A servo reads its output angle from a magnet, 6 mm across and 2 thick and poled across its diameter, which this part holds on the end of the steel output shaft. With z = 0 at the shaft's end and counting away from it, the sensor's board lies at z 5.6 and its chip reaches up to about z 3.8; the shaft is 5.98 mm across and offers a 3.4 mm hole, 7 deep, and a cross slot 1 mm wide and 1 deep. A ball bearing ends flush with the shaft: its inner ring turns along and is 7.2 mm across, its fixed outer ring starts at 8.7 mm, and the housing's opening is 8.8 mm. It turns at 61 rpm with no load to speak of, indoors, and the magnet must never shift in angle; 100,000 a year.

Angle is all that matters here, so the part is keyed as well as bonded. A 3.36 mm stem, 3 mm long, centres it in the shaft's hole, and a 0.85 mm key enters the cross slot. The adhesive takes up what play remains.

The magnet sits in a 6.04 mm cup, 2 mm deep, over a 0.8 mm floor. Magnet and cup are round, so there the adhesive alone keeps it from turning. Its face comes to z 2.8, about 1 mm from the chip. The cup must be non-magnetic, since a steel rim would short the field from pole to pole. PA6-GF30 does that and bonds well.

At 7.9 mm across, the cup has walls of 0.9 mm and stays clear of the fixed outer ring and the housing. Injection moulding parts it at the cup's floor, with stem and key on one side and cup on the other, so no slides are needed.

CAD program (CadQuery, mm):

```python
"""Magnet carrier. Here z = 0 is the cup's mouth and z runs toward the shaft, whose end lies at z = 2.8; the brief counts from that end the other way."""

from math import radians, tan
import cadquery as cq

draft = 0.6
lead_in = 0.3
pin_lead = 0.15
journal_d = 5.98
stem_d = 3.4
key_w = 1
key_depth = 1
magnet_d, magnet_h, carrier_d, carrier_floor, stem_length, glue_gap = 6, 2, 7.9, 0.8, 3, 0.04
key_play = 0.15

height, stem_r = magnet_h + carrier_floor, (stem_d - glue_gap) / 2
tip_r, top = stem_r - stem_length * tan(radians(draft)), height + stem_length
seat_r = (magnet_d + glue_gap) / 2

carrier = (
    cq.Workplane("XZ")
    .polyline([
        (0, magnet_h),
        (seat_r, magnet_h),
        (seat_r, pin_lead),
        (seat_r + pin_lead, 0),
        (carrier_d / 2 - height * tan(radians(draft)), 0),
        (carrier_d / 2, height),
        (stem_r, height),
        (tip_r, top - lead_in),
        (tip_r - lead_in, top),
        (0, top),
    ])
    .close()
    .revolve(360, (0, 0), (0, 1))
)

key = (
    cq.Workplane("XY", origin=(0, 0, height))
    .rect(journal_d - 0.8, key_w - key_play)
    .extrude(key_depth - key_play)
)

result = carrier.union(key)
```
